Oil around this sleeve squeezes it onto a 16 h6 tool shank, plain or with a Weldon flat, in a chuck that must hold 120 Nm and run true within 0.003 mm. All depths are from the chuck's front face: the body offers a 19.4 H8 seat from 2.3 to 46.5 mm, a 28.5 H8 recess from 0.3 to 2.3 mm, and oil galleries whose outer flanks lie at 4.8 and 41 mm, while the shank reaches 39 to 49 mm deep. Pressure is 1,040 to 1,150 bar at 20 °C and 1,400 bar at 50 °C, no oil may leak at either end, and 2,000 sleeves are needed a year.

The wall has to bridge a flat and yet close by 0.009 mm a side on the smallest shank. So it is 1.2 mm thick over 28.2 mm, between two hinges of 0.6 mm. Closing the gap takes 31 MPa. The remaining 73 MPa presses with 119 kN and holds 143 Nm at a friction of 0.15.

The sleeve is turned from H13, brazed into the body and hardened with it. Its lands are 19.37 mm, which leaves 0.015 mm a side for the filler, and each has a groove for a ring of filler wire. Their square shoulders stand at 4.8 and 41 mm, flush with the galleries.

The bore is ground last, from the chuck's taper, to between 16.002 and 16.007 mm, so the largest shank still enters. A helical groove 0.1 mm deep takes up the oil film left on a shank.

The part in CadQuery (millimetres):

```python
"""Expansion sleeve."""

from math import radians, tan
import cadquery as cq

PROJECTION, LAND_D, LAND_H = 90, 24.5, 0.3
EDGE, RIM, SEAM = 0.5, 0.3, 0.2  # chamfers
CORNER, BLEND = 0.5, 1  # radii of inside corners, against cracks in the quench
BORE_D, SLEEVE_FLANGE_D = 16, 28.5
BORE_PLAY = 0.002  # the least by which the ground bore is wider than any shank
SLEEVE_L, SLEEVE_FLANGE_L, SEAT_D, BRAZE_GAP = 46, 2, 19.4, 0.015
FRONT_LAND, REAR_LAND, MEMBRANE_D, HINGE_D, HINGE_L, HINGE_RAMP = 2.5, 5, 18.4, 17.2, 3, 1  # the membrane bridges a Weldon flat
FILLER_W, FILLER_DEPTH, FILLER_AT = 1, 0.7, 1.5  # a groove in each land for a ring of 0.6 filler wire
WIPE_FROM, WIPE_LEAD, WIPE_TURNS, WIPE_W, WIPE_DEPTH, WIPE_ANGLE = -13, 5, 4, 0.4, 0.1, 120  # helical groove for oil film and dirt
WIPE_RING_W, WIPE_RING_DEPTH = 0.7, 0.15  # ring grooves at the ends of the helix
NOSE_END = PROJECTION - LAND_H
SLEEVE_END = PROJECTION - SLEEVE_L
CHAMBER_END = SLEEVE_END + REAR_LAND
SEAT_MOUTH = NOSE_END - SLEEVE_FLANGE_L
CHAMBER_FRONT = SEAT_MOUTH - FRONT_LAND


def section(points):
    """The sketch inside points (u, v), or (u, v, radius) where the corner is round."""
    outline = cq.Sketch().polygon([p[:2] for p in points + points[:1]])
    for u, v, radius in (p for p in points if len(p) == 3):
        outline = outline.reset().vertices(cq.NearestToPointSelector((u, v, 0))).fillet(radius)
    return outline.reset()


def chamber_profile():
    """From the rear land's shoulder to the front land's: the membrane between two thin hinges."""
    hinge = [(SEAT_D / 2 - BRAZE_GAP, 0), (HINGE_D / 2, 0, CORNER), (HINGE_D / 2, HINGE_L, BLEND), (MEMBRANE_D / 2, HINGE_L + HINGE_RAMP)]
    return ([(r, CHAMBER_END - PROJECTION + z, *corner) for r, z, *corner in hinge]
            + [(r, CHAMBER_FRONT - PROJECTION - z, *corner) for r, z, *corner in hinge[::-1]])


def sleeve_profile(chamber=()):
    """From the rear end to the flange's rim: rear land, oil chamber, front land, flange."""
    land, flange, back = SEAT_D / 2 - BRAZE_GAP, SLEEVE_FLANGE_D / 2 - BRAZE_GAP, SEAT_MOUTH - PROJECTION
    return [(land - EDGE, -SLEEVE_L), (land, EDGE - SLEEVE_L), *chamber, (land, back), (flange - EDGE, back), (flange, back + EDGE)]


def filler_grooves():
    """Radius and z of the root of each round-bottomed groove; the front one also feeds the flange's back and rim."""
    return [(SEAT_D / 2 - FILLER_DEPTH, z) for z in (FILLER_AT - SLEEVE_L, SEAT_MOUTH - PROJECTION - FILLER_W / 2)]


def sleeve_face():
    """The front, from the raised land at z = 0 to the seam."""
    flange = SLEEVE_FLANGE_D / 2 - BRAZE_GAP
    return [(LAND_D / 2, 0), (LAND_D / 2, -LAND_H), (flange - SEAM, -LAND_H), (flange, -LAND_H - SEAM)]


def wipe_profile(z, width, depth):
    """A groove in the bore, with a floor of that width between shallow flanks."""
    r, flank = BORE_D / 2 + depth, EDGE * tan(radians(WIPE_ANGLE / 2))
    return [(r - EDGE, z - width / 2 - flank), (r, z - width / 2), (r, z + width / 2), (r - EDGE, z + width / 2 + flank)]


r = (BORE_D + BORE_PLAY) / 2
bore = [(r + RIM, 0), (r, -RIM), (r, -SLEEVE_L)]
helix = cq.Workplane(obj=cq.Wire.makeHelix(WIPE_LEAD, WIPE_LEAD, r))
turn = (
    cq.Workplane("XZ")
    .polyline(wipe_profile(0, WIPE_W, WIPE_DEPTH))
    .close()
    .sweep(helix, isFrenet=True)
    .rotate((0, 0, 0), (0, 0, 1), 180)
)

profile = (
    section(sleeve_profile(chamber_profile()) + sleeve_face()[::-1] + bore)
    .push([(root + FILLER_W, z) for root, z in filler_grooves()])
    .slot(FILLER_W, FILLER_W, mode="s")
    .reset()
)
sleeve = cq.Workplane("XZ").placeSketch(profile).revolve(360, (0, 0, 0), (0, 1, 0))
for z in WIPE_FROM, WIPE_FROM - WIPE_TURNS * WIPE_LEAD:
    ring = (
        cq.Workplane("XZ")
        .polyline(wipe_profile(z, WIPE_RING_W, WIPE_RING_DEPTH))
        .close()
        .revolve(360, (0, 0, 0), (0, 1, 0))
    )
    sleeve = sleeve.cut(ring)
for n in range(1, WIPE_TURNS + 1):
    sleeve = sleeve.cut(turn.translate((0, 0, WIPE_FROM - n * WIPE_LEAD)))

result = sleeve
```
